Springs that hold up the fingers and thumb of a hand brace hang on split rings. Each ring needs a post, fixed in a thin aluminium bar and reaching out below it.

- Finger places (four): a 2 mm bar with a 4.3 mm hole, clamped between two M4 thin nuts, each 2 mm high.
- Thumb place (one): 1.2 mm of bar with a slot 4.4 to 6.8 mm wide, with a 0.8 mm washer and a 2 mm thin nut on each side.
- One post for all five.
- Ring: two turns, together 1.4 mm thick, 15 mm outside. It hangs below the lower nut and swings freely.
- The post is held from above with a screwdriver while the nuts are tightened.
- Load: 3 N, from straight down to nearly level.
- Sweat; no plating that can wear off.
- 15,000 a year.

It is a screw with an eye, and at 15,000 a year it can be made like one: headed in two blows from 304 wire, thread-rolled, cross-drilled, tumbled and passivated.

The thicker clamp, at the thumb, is 2 + 0.8 + 1.2 + 0.8 + 2 = 6.8 mm. The M4 thread runs 9.3 mm from the head, which covers that and leaves the nuts room to move. Below it a plain tip, 3.2 mm across, ends 12.3 mm from the head. It is slim enough for an M4 nut to pass over.

The ring's eye is 1.8 mm, drilled through the tip at 10.3 mm, so the ring's two turns, together 1.4 mm thick, swing without binding. The metal beside the hole is about 2.6 mm², and 3 N straight down puts about 1 MPa on it. The pan head is 7.8 mm across and 2.8 mm high with a rounded edge, and its cross recess is 1.8 mm deep for the driver.

The part in build123d (millimetres):

```python
"""Post."""

from build123d import *

M4 = 4
POST_HEAD_D, POST_HEAD_H, POST_THREAD, POST_L, POST_TIP_D, POST_EYE, POST_EYE_D = 7.8, 2.8, 9.3, 12.3, 3.2, 10.3, 1.8
POST_CROWN_R = 1.6
RECESS_SPAN, RECESS_W, RECESS_DEPTH = 4.2, 1, 1.8


def recess_outline():
    a, b = RECESS_SPAN / 2, RECESS_W / 2
    return [(x * c - y * s, x * s + y * c) for c, s in ((1, 0), (0, 1), (-1, 0), (0, -1)) for x, y in ((a, -b), (a, b), (b, b))]


with BuildPart() as post:
    with BuildSketch(Plane.XZ):
        with BuildLine():
            Polyline((POST_HEAD_D / 2 - POST_CROWN_R, POST_HEAD_H), (0, POST_HEAD_H), (0, -POST_L), (POST_TIP_D / 2, -POST_L), (POST_TIP_D / 2, -POST_THREAD),
                     (M4 / 2, 0.4 - POST_THREAD), (M4 / 2, 0), (POST_HEAD_D / 2, 0), (POST_HEAD_D / 2, POST_HEAD_H - POST_CROWN_R))
            RadiusArc((POST_HEAD_D / 2, POST_HEAD_H - POST_CROWN_R), (POST_HEAD_D / 2 - POST_CROWN_R, POST_HEAD_H), -POST_CROWN_R)
        make_face()
    revolve(axis=Axis.Z)
    with BuildSketch(Plane.XY.offset(POST_HEAD_H)):
        Polygon(*recess_outline(), align=None)
    extrude(amount=-RECESS_DEPTH, mode=Mode.SUBTRACT)
    with Locations(Plane.YZ.shift_origin((0, 0, -POST_EYE))):
        Hole(POST_EYE_D / 2)

result = post.part
```
